- Vertical member of a folding wheelchair's side frame. It guides the push handle and carries the armrest.
- Datum: its top end, on its axis; distances run down.
- Handle slider: 20.7 mm round with two flats 15 mm apart, facing sideways. It slides 130 mm, with its lower end at 184 when it is right down, and must not turn.
- Height collar: oval bore 20.5 × 34.5 mm, long axis fore and aft, from 0 to 46. Its M6 hand screw enters from one side at 16, its M4 keeper from the other at 40.
- Armrest bracket: same oval bore, from 142 to 205, with an M6 cross bolt at 196.
- Frame tube below: 25 mm round, sloping 11 degrees down to the rear, its axis crossing at 254.6. The joint is permanent. Two 2 mm gussets brace it in front: they are welded to the piece from 209 to 234, and reach 60 mm forward along the frame tube.
- Load: 900 N down, 308 mm ahead of the axis and 60 mm to the side.
- Outdoors; 10,000 a year.

The slider needs a long, straight, non-round bore, and the collar and bracket need an oval outside. An extrusion gives both from one die, so the piece is only sawn to 249 mm, notched for the frame tube and cross-drilled in a jig.

The outside is 20 × 34 mm. The bore is 21.1 mm round with flats 15.4 mm apart, which leaves the slider 0.4 mm of total play fore and aft, and as much sideways.

The armrest bends the piece fore and aft with 900 × 308 = 277 N·m, so the metal lies there: 6.4 mm walls front and rear, 2.3 mm at the sides. With a section modulus of about 2,200 mm³ that is 126 MPa, and the sideways offset brings the worst point of the plain section to about 140. 6061 takes this if it is solution treated, quenched and aged to T6 after welding. The cross holes lie on the neutral axis of the main bending.

The frame tube closes the foot of the bore. Without a drain, rain that runs down the slider would stand there about 45 mm deep, up to the bracket's bolt, and could freeze. A 4 mm hole through both side walls, at 237, lets it out. Its lower edge stays 8 mm above the seam with the frame tube, clear of the weld, so up to 7 mm of water remains in the corners below it. The sideways offset bends the side walls with 900 × 60 = 54 N·m, which is 45 MPa at a section modulus of about 1,200 mm³; the edge of the hole triples that to about 135. The main bending adds about 30 there, as the edge lies 2 mm off its neutral axis, and the direct load about 10. The sum of 175 MPa is more than the plain section's 140, but even without the gussets' help it stays below the 240 at which 6061-T6 yields.

CAD program (build123d, mm):

```python
"""Upright. It stands on its lower end, at z = 0, and +Y is to the rear; the brief's datum, the top end, is at z = 249.

The constants for heights (UPRIGHT_TOP and those in _Z) are measured from the floor.
"""

from collections import namedtuple
from math import cos, radians, sin, tan
from build123d import *

Z = Vector(0, 0, 1)
Bore = namedtuple("Bore", "at along d depth kind", defaults=["drill"])  # kind: drill, ream, tap or cope
ARCH_D = 25
ARCH_CORNER_Z = 567
ARCH_SLOPE = 11
UPRIGHT_Y, OVAL_H, UPRIGHT_BORE = 420, 34, (15.4, 21.1)
OVAL_W, UPRIGHT_TOP = 20, 740
BRACKET_BOLT_Z = 544
KNOB_Z = 724
KEEPER_Z = 700
DRAIN_Z = 503  # as low as the weld to the frame tube allows


def drill(holes):
    """Takes the holes out of the piece that is being built; a thread is plain, at its major diameter."""
    add([Solid.make_cylinder(h.d / 2, h.depth, Plane(h.at, z_dir=h.along)) for h in holes], mode=Mode.SUBTRACT)


def across(x, y, z, d, width, kind="drill"):
    """A hole along X through a width that is centred on x."""
    return Bore((x - width / 2, y, z), (1, 0, 0), d, width, kind)


def oval(w, h):
    with BuildSketch() as sketch:
        SlotOverall(h, w, rotation=90)
    return sketch.face()


def double_d(flats, d):
    """A round with two flats, which face along X."""
    with BuildSketch() as sketch:
        Circle(d / 2)
        Rectangle(flats, d, mode=Mode.INTERSECT)
    return sketch.face()


def arch_z(y):
    return ARCH_CORNER_Z - y * tan(radians(ARCH_SLOPE))


ARCH_WAY = Vector(0, cos(radians(ARCH_SLOPE)), -sin(radians(ARCH_SLOPE)))
UPRIGHT_FOOT = Vector(0, UPRIGHT_Y, arch_z(UPRIGHT_Y))
UPRIGHT_Z = round(UPRIGHT_FOOT.Z) + 6


def arch_cope(z, rake=0):
    """The frame tube below, here called the arch, where it crosses an oval tube at that tube's own height z."""
    way = ARCH_WAY.rotate(Axis.X, -rake)
    return Bore(Z * z - way * 25, way, ARCH_D, 50, "cope")


UPRIGHT_HOLES = [arch_cope(UPRIGHT_FOOT.Z - UPRIGHT_Z), *(across(0, 0, z - UPRIGHT_Z, d, OVAL_W) for z, d in ((DRAIN_Z, 4), (BRACKET_BOLT_Z, 6.5), (KEEPER_Z, 4.5), (KNOB_Z, 6.5)))]


def upright_section():
    """Thick fore and aft, for the armrest's load; the flats of its bore keep the handle from turning."""
    return oval(OVAL_W, OVAL_H) - double_d(*UPRIGHT_BORE)


section = upright_section()
length = UPRIGHT_TOP - UPRIGHT_Z
holes = UPRIGHT_HOLES

with BuildPart() as tube:
    extrude(section, length, dir=Z)
    drill(holes)

result = tube.part
```
